- One of two upright sides that hang a service robot's torso on its lift. 200 a year, indoors.
- Datum: shoulder axis; y back, z up, mm.
- Inner face, against tapped edges. Lift carriage: M6 at y 208, z −307, −343, −378, −414. Web: M4 at y 46, z −380, −290, −200, −110. Neck plate: M4 at z 78, y ±14.
- Outer face: the shoulder drive's flange, 7 thick, with six M5 × 16 screws on a 116 circle from 30°. Its drive, up to 85 mm across, passes through at the datum.
- Outer face, M4 screws (y, z). Covers: (49, −260), (49, −405), (−26, −395), (−38, −320), (−38, −140), (49, −218), (49, −140), (−44, −76), (−46, 62), (48, −76), (46, 62). Cable chain: (145, −405), (169, −405).
- Load at the shoulder line: 206 N down, half of the torso with both arms and their loads, and 53 N m from one arm.

All the interfaces lie on two parallel faces, so this is a flat plate: 6061-T6, laser cut, then drilled and tapped in a jig and anodised.

The threads set the thickness. At 10 mm, the shoulder's M5 × 16 screws get 16 − 7 = 9 mm of thread. Cover and chain screws are tapped through too, so there are no loose nuts inside the torso. The carriage screws are countersunk.

An 88 mm bore clears the drive by 1.5 mm all round. Below it a slot 46 mm wide and 186 mm long saves 0.22 kg. Two strips of 24 and 31 mm remain beside it, and they see 55 N m × 53 mm / 700,000 mm⁴ = 4 MPa.

The tail that runs back to the carriage is 140 mm high and takes its four M6 screws in one row. Against sideways arm loads the plate leans on the web and the neck plate.

CAD program (build123d, mm):

```python
"""Left side plate."""

import math
from dataclasses import dataclass, replace
from functools import cache
from build123d import *

CAP = "ISO4762"
BUTTON = "ISO7380"
SUNK = "ISO10642"
TAPPING = "TAPPING"
PITCH = {2.5: 0.45, 3: 0.5, 4: 0.7, 5: 0.8, 6: 1, 8: 1.25, 10: 1.5}
CLEARANCE = {2.2: 2.6, 2.5: 2.9, 2.9: 3.4, 3: 3.4, 4: 4.5, 5: 5.5, 6: 6.6, 8: 9, 10: 11}
CAP_HEAD = {2.2: 4.2, 2.5: 4.5, 2.9: 5.5, 3: 5.5, 4: 7, 5: 8.5, 6: 10, 8: 13, 10: 16}
CUT = Mode.SUBTRACT
X = Vector(1, 0, 0)


def facing(way, *points):
    """Frames at the points, with z along the way."""
    return tuple(Plane(Vector(p), z_dir=way).location for p in points)


def circle(d, count, start=0):
    return [(d / 2 * math.cos(a), d / 2 * math.sin(a)) for a in (math.radians(start + 360 * k / count) for k in range(count))]


@dataclass(frozen=True)
class Screws:
    """One pattern of screws. Each seat lies under a head, with z out of the work; room is the depth of the counterbore."""
    kind: str
    d: float
    length: float
    seats: tuple
    room: float = 0

    def at(self, *places):
        return replace(self, seats=tuple(place * seat for place in places for seat in self.seats))

    def seen_from(self, place):
        return self.at(place.inverse())

    def threads(self, grip):
        """The tapped holes of a bought unit that lies grip under the heads."""
        return [{"male": False, "d": self.d, "pitch": PITCH[self.d], "from": (s * Pos(0, 0, -grip)).position, "to": (s * Pos(0, 0, -self.length - 2 * PITCH[self.d])).position} for s in self.seats]


SHOULDER_Z = 1373
CHASSIS_Z, CHASSIS_T = 128, 6
POST_L = 110
TOP_PLATE_T = 4
FLOOR_Z = CHASSIS_Z + CHASSIS_T
TOP_Z = FLOOR_Z + POST_L + TOP_PLATE_T
FOOT_T = 20
COLUMN_Y, COLUMN_Z = 174, TOP_Z + FOOT_T  # the torso passes the column with the 25 of ISO 13854 for a finger
LIFT = 500
MAST_W = 160
MAST_Y = 70
GUIDE_H = 30
CARRIAGE_Z, CARRIAGE_H, CARRIAGE_T, FRAME_X = 662, 160, 12, 94
CARRIAGE_Y = MAST_Y - GUIDE_H - CARRIAGE_T
CHAIN_W = 24
CHAIN_R = 60
CHAIN_X, CHAIN_Y, CHAIN_Z = (MAST_W + CHAIN_W) / 2, 103, 350  # its fixed end
CHAIN_FRONT, CHAIN_TOP = CHAIN_Y - 2 * CHAIN_R, CHAIN_Z + LIFT / 2  # its moving end
HANGER_X = CHAIN_X + CHAIN_W / 2
HANGER_L = 112
HANGER_T = 3
HANGER_SCREWS = Screws(BUTTON, 4, 12, facing(X, *((HANGER_X + HANGER_T, CHAIN_FRONT + y, CHAIN_TOP + HANGER_L - 12) for y in (-12, 12))))
TAB_T = 2.2
LOWER_TABS = [(49, -260), (49, -405)]
FRAME_T, WEB_Y, TORSO_WEB_T, NECK_PLATE_Z, NECK_PLATE_T = 10, 42, 8, 74, 8
TAIL_Y, TAIL_TOP = COLUMN_Y + CARRIAGE_Y + CARRIAGE_T, COLUMN_Z + CARRIAGE_Z + CARRIAGE_H - SHOULDER_Z
SIDE_PLATE_LINE = [(-25, -428), (TAIL_Y + 4, -428), (TAIL_Y + 4, TAIL_TOP - 5), (56, TAIL_TOP - 5), (56, -70), (66, -40), (66, 45), (48, NECK_PLATE_Z + NECK_PLATE_T), (-48, NECK_PLATE_Z + NECK_PLATE_T),
                   (-66, 45), (-66, -40), (-45, -90), (-45, -340)]
SIDE_X = FRAME_X + FRAME_T
TAIL_SCREWS = Screws(SUNK, 6, 25, facing(X, *((SIDE_X, TAIL_Y - CARRIAGE_T / 2, TAIL_TOP - z) for z in (24, 60, 95, 131))))
WEB_SCREWS = Screws(CAP, 4, 20, facing(X, *((SIDE_X, WEB_Y + TORSO_WEB_T / 2, z) for z in (-380, -290, -200, -110))))
NECK_PLATE_SCREWS = Screws(CAP, 4, 20, facing(X, *((SIDE_X, y, NECK_PLATE_Z + NECK_PLATE_T / 2) for y in (-14, 14))))
SOCKET_FLANGE_T = 7
SOCKET_BORE = 88
SOCKET_SCREWS = Screws(CAP, 5, 16, facing(X, *((SIDE_X + SOCKET_FLANGE_T, y, z) for y, z in circle(116, 6, 30))))
BELLY_TABS, CHEST_TABS = {-1: [(-26, -395), (-38, -320), (-38, -140)], 1: [(49, -218), (49, -140)]}, {-1: [(-44, -76), (-46, 62)], 1: [(48, -76), (46, 62)]}  # (y, z)


def outline(points, plane=Plane.XY, radius=0):
    with BuildSketch(plane) as sketch:
        with BuildLine():
            Polyline(*points, close=True)
        make_face()
        if radius:
            fillet(sketch.vertices(), radius)
    return sketch.sketch


def prism(points, low, high, plane=Plane.XY, radius=0, mode=Mode.ADD):
    extrude(outline(points, plane.offset(low), radius), high - low, dir=plane.z_dir, mode=mode)


def discs(d, low, high, spots=((0, 0),), plane=Plane.XY, bore=0, mode=Mode.ADD):
    with BuildSketch(plane.offset(low)) as sketch:
        with Locations(*spots):
            Circle(d / 2)
            if bore:
                Circle(bore / 2, mode=CUT)
    extrude(sketch.sketch, high - low, dir=plane.z_dir, mode=mode)


def lever(a, b, da, db, low, high, plane=Plane.XY, mode=Mode.ADD):
    """Two circles and the tangents between them."""
    a, b = Vector(a), Vector(b)
    along, turn = (b - a).normalized(), math.degrees(math.acos((da - db) / 2 / (b - a).length))
    left, right = along.rotate(Axis.Z, turn), along.rotate(Axis.Z, -turn)
    with BuildSketch(plane.offset(low)) as sketch:
        with BuildLine():
            ThreePointArc(a + left * da / 2, a - along * da / 2, a + right * da / 2)
            Line(a + right * da / 2, b + right * db / 2)
            ThreePointArc(b + right * db / 2, b + along * db / 2, b + left * db / 2)
            Line(b + left * db / 2, a + left * da / 2)
        make_face()
    extrude(sketch.sketch, high - low, dir=plane.z_dir, mode=mode)


def holes(seats, d, depth, above=0):
    with Locations(*(seat * Pos(0, 0, (above - depth) / 2) for seat in seats)):
        Cylinder(d / 2, depth + above, mode=CUT)


def clearance_holes(*patterns):
    for p in patterns:
        holes(p.seats, CLEARANCE[p.d], p.length)
        if p.kind == SUNK:
            with Locations(*(seat * Pos(0, 0, 1) for seat in p.seats)):
                Cone(p.d / 2, 1.12 * p.d + 1, 0.62 * p.d + 1, align=(Align.CENTER, Align.CENTER, Align.MAX), mode=CUT)
        elif p.room:
            holes(p.seats, math.floor(CAP_HEAD[p.d] + 1), 0, p.room)


def tapped_holes(*patterns, through=0):
    """Threads two pitches past the screws' tips and drilled two more, or tapped right through; pilot holes for screws that cut their own thread."""
    for p in patterns:
        if p.kind == TAPPING:
            holes(p.seats, round(0.78 * p.d, 1), p.length + 1)
        elif through:
            holes(p.seats, p.d, p.length + through)
        else:
            holes(p.seats, p.d, p.length + 2 * PITCH[p.d])
            holes(p.seats, round(p.d - PITCH[p.d] + 0.01, 1), p.length + 4 * PITCH[p.d])


def mirror_image(screws):
    return replace(screws, seats=tuple(facing((-p.z_dir.X, p.z_dir.Y, p.z_dir.Z), (-p.origin.X, p.origin.Y, p.origin.Z))[0] for p in map(Plane, screws.seats)))


def both_sides(screws):
    return replace(screws, seats=screws.seats + mirror_image(screws).seats)


def shell_screws(spots):
    return both_sides(Screws(CAP, 4, 10, facing(X, *((SIDE_X + TAB_T, y, z) for y, z in spots)), 80))


def side_plate_threads():
    return [both_sides(SOCKET_SCREWS), both_sides(HANGER_SCREWS.at(Pos(0, COLUMN_Y, COLUMN_Z - SHOULDER_Z))), *map(shell_screws, [LOWER_TABS, *BELLY_TABS.values(), *CHEST_TABS.values()])]


@cache
def make_left_side_plate():
    with BuildPart() as plate:
        prism(SIDE_PLATE_LINE, FRAME_X, SIDE_X, Plane.YZ, 5)
        discs(SOCKET_BORE, FRAME_X, SIDE_X, plane=Plane.YZ, mode=CUT)
        lever((2, -180), (2, -320), 46, 46, FRAME_X, SIDE_X, Plane.YZ, CUT)
        clearance_holes(TAIL_SCREWS, WEB_SCREWS, NECK_PLATE_SCREWS)
        tapped_holes(*side_plate_threads(), through=4)
    return plate.part


result = make_left_side_plate()
```
